Two angular-contact bearings, 100 x 150 x 24, sit back to back in a 150 mm housing bore. A ring keeps their outer rings 10 mm apart; that ring is your part. 24 a year.

- The outer rings' facing sides reach from 134 to 150 in diameter, with 1 mm edge chamfers.
- Inside runs a second spacer, 114 across, which turns with the shaft. Its length is ground to match yours as measured, so yours must be the same all round.
- At one of the two places in a machine, a retaining ring with six M6 screws presses the stack together; at the other the stack floats. Take 9 kN per screw as the worst case, 54 kN in all.
- It is fitted by hand from the open end, and the bearings alone should find the housing.

Greased for life, so no burrs and nothing that sheds.

What counts is two parallel faces: any taper would tilt one outer ring against the other. I turn the ring from C45 and grind both faces to 10 mm. The exact length matters less than its being even, as the inner spacer is matched to it.

The outside is 149.9, so it drops into the 150 bore with 0.05 mm all round and leaves the centring to the bearings.

The inside is 138. That keeps the ring on the bearings' side faces, which begin at 134, and 12 mm away from the turning spacer. Edges are broken by 0.5 mm, and the bearings' by 1 mm, so the faces touch from 139 to 148, or 2,000 mm². The worst 54 kN then presses with 27 MPa, far below what C45 bears.

It stays bare, since it lives in grease and a coating would spoil the ground faces.

CAD program (build123d, mm):

```python
"""Outer spacer."""

from typing import NamedTuple
from build123d import *

BEARING_D = 100
BEARING_OD = 150
BEARING_B = 24
OUTER_SHOULDER_D = 138
LIP_T = 8
LABYRINTH_H = 10
HUB_SEAT = 27
END_TURNS = 10
STATOR_RIM = 4
END_PLATE_T = 23
TRUNK_CLIP_X = 58


class Drive(NamedTuple):
    """Sizes of a joint with its motor and bearings. This ring uses only spread, its length."""
    stator_d: float
    rotor_d: float
    stack: float
    spread: float  # between the two bearings
    plate_d: float
    plate_pcd: float
    rotor_screw: float
    trunk_x: float  # of a cable clip
    grip: float = 0  # interference of the bearings' rings

    journal_d = property(lambda d: BEARING_D + d.grip)
    seat_d = property(lambda d: BEARING_OD - d.grip)
    stack_end = property(lambda d: HUB_SEAT + d.stack)
    face = property(lambda d: d.stack_end + END_TURNS)
    deck = property(lambda d: d.face + END_PLATE_T)  # outer face of the end plate
    collar_end = property(lambda d: d.deck + 2)
    shoulder = property(lambda d: -2 * BEARING_B - d.spread)
    mouth = property(lambda d: d.shoulder - LIP_T - LABYRINTH_H)
    room_d = property(lambda d: d.stator_d - 2 * STATOR_RIM)
    socket_r = property(lambda d: d.stator_d / 2 - 15)


PITCH = Drive(stator_d=250, rotor_d=186, stack=50, spread=10, plate_d=282, plate_pcd=266, rotor_screw=60, trunk_x=TRUNK_CLIP_X)
LEAD_IN = 0.5


def hole_shape(h):
    r = h.d / 2
    top = [(h.seat[0] / 2, 0), (h.seat[0] / 2, -h.seat[1]), (r, -h.seat[1])] if h.seat else [(h.mouth / 2, 0), (r, r - h.mouth / 2)] if h.mouth else [(r, 0)]
    full = h.drilled if h.kind == "reamed" else h.depth
    pilot = [(h.core / 2, -full), (h.core / 2, -h.drilled)] if h.drilled > full else []
    end = [(0, -full)] if h.through else [*pilot, (0, -h.drilled - h.point)]
    with BuildPart() as hole:
        revolve(half_section([(0, 0), *top, (r, -full), *end]), Axis.Z)
    return hole.part


def drill(*groups):
    """Cuts these holes in the piece that is being built."""
    if groups:
        add([at * shape for h in groups for shape in [hole_shape(h)] for at in h.places()], mode=Mode.SUBTRACT)


def half_section(points):
    with BuildSketch(Plane.XZ) as section:
        Polygon(*points, align=None)
    return section.sketch


def stepped(outside, inside, edge=LEAD_IN, sharp=()):
    """Half section of a turned piece. outside, inside: z, diameter, z, diameter, ..., z, with z rising. Outer corners are chamfered, except at the z of sharp."""
    def run(steps):
        return [(steps[k] / 2, steps[k + way]) for k in range(1, len(steps), 2) for way in (-1, 1)]
    corners, points = [Vector(*p) for p in run(outside) + run(inside)[::-1]], []
    for a, b, c in zip(corners[-1:] + corners[:-1], corners, corners[1:] + corners[:1]):
        cut = min(edge, 0.45 * (b - a).length, 0.45 * (c - b).length)
        if (b - a).cross(c - b).Z > 0 and b.X > 0 and cut > 0.2 and b.Y not in sharp:
            points += [b + (a - b).normalized() * cut, b + (c - b).normalized() * cut]
        else:
            points.append(b)
    return [(round(p.X, 4), round(p.Y, 4)) for p in points]


def turned(points, *holes):
    with BuildPart() as piece:
        revolve(half_section(points), Axis.Z)
        drill(*holes)
    return piece.part


def spacer_section(bore, d, length):
    return stepped([0, d, length], [0, bore, length])


PITCH_OUTER_SPACER = spacer_section(OUTER_SHOULDER_D, BEARING_OD - 0.1, PITCH.spread)

result = turned(PITCH_OUTER_SPACER)
```
